At each top corner of our benchtop unit's case, two horizontal rails and a post meet at right angles. Please design the piece that joins them. Take the inner corner, where the three end faces meet, as datum. Each member is 39 mm square in section, with its outer corner cut at 45° so that 11 mm flats remain, and its outer edges are rounded to 2 mm. An M5 screw comes out of each member along its length, 16 mm from both inner faces, and reaches 11 mm past the end face. When two people lift the unit by its top frame, with a jerk, one screw may pull 270 N. The corner is in full view and hands rest on it. We need 160 a year.

Three members have to end on one solid piece, and each brings its own screw. At 160 a year I mill it from square 6061 bar, then tumble and powder coat it; a casting would need a tool.

The outside carries on the members' shape: three 45° cuts that leave 11 mm flats, a fourth cut where they meet at the tip, and 2 mm rounds, so no sharp corner meets a hand.

Each inner face gets an M5 thread 16 mm from both edges. The threads are 12.2 mm deep, just more than the screw's 11. The core holes run on to 19 mm and meet in the middle, but the threads stop short of that crossing. With half the thread cylinder in metal, 270 N over π x 5 x 11/2 mm² is about 3 MPa.

CAD program (CadQuery, mm):

```python
"""Corner cap."""

import cadquery as cq

RAIL, RAIL_FLAT, RAIL_ROUND = 39, 11, 2  # section of top rails and posts, the flat at each side of its chamfer, and its edges
TENON_L = 14
TENON_BOLT = 16
PITCH = {2: 0.4, 3: 0.5, 4: 0.7, 5: 0.8, 8: 1.25}


def corner_threads():
    """Threads for the members' screws, drawn from under their heads, 14 mm behind the end faces; their core holes meet."""
    core, depth = 5 - PITCH[5], TENON_L + TENON_BOLT + 3
    thread = 25 + 1.5 * PITCH[5]
    drill = (
        cq.Workplane("XZ")
        .polyline([
            (0, 0),
            (5 / 2, 0),
            (5 / 2, thread),
            (core / 2, thread),
            (core / 2, depth),
            (0, depth + 0.3 * core),
        ])
        .close()
        .revolve(360, (0, 0), (0, 1))
    )
    along_x = drill.rotate((0, 0, 0), (0, 1, 0), 90).translate((-TENON_L, TENON_BOLT, TENON_BOLT))
    along_y = drill.rotate((0, 0, 0), (1, 0, 0), -90).translate((TENON_BOLT, -TENON_L, TENON_BOLT))
    along_z = drill.translate((TENON_BOLT, TENON_BOLT, -TENON_L))
    return cq.Workplane("XY").newObject([along_x.val(), along_y.val(), along_z.val()])


cap = cq.Workplane("XY").box(RAIL, RAIL, RAIL, centered=False)
for origin, normal in (((RAIL, RAIL_FLAT, 0), (1, 1, 0)), ((RAIL, 0, RAIL_FLAT), (1, 0, 1)), ((0, RAIL, RAIL_FLAT), (0, 1, 1)), ((RAIL, RAIL_FLAT, RAIL_FLAT), (1, 1, 1))):
    waste = cq.Workplane(cq.Plane(origin=origin, normal=normal)).rect(6 * RAIL, 6 * RAIL).extrude(3 * RAIL)
    cap = cap.cut(waste)
cap = cap.edges().filter(lambda edge: min(edge.Center().toTuple()) > 1).fillet(RAIL_ROUND)
cap = cap.cut(corner_threads())

result = cap
```
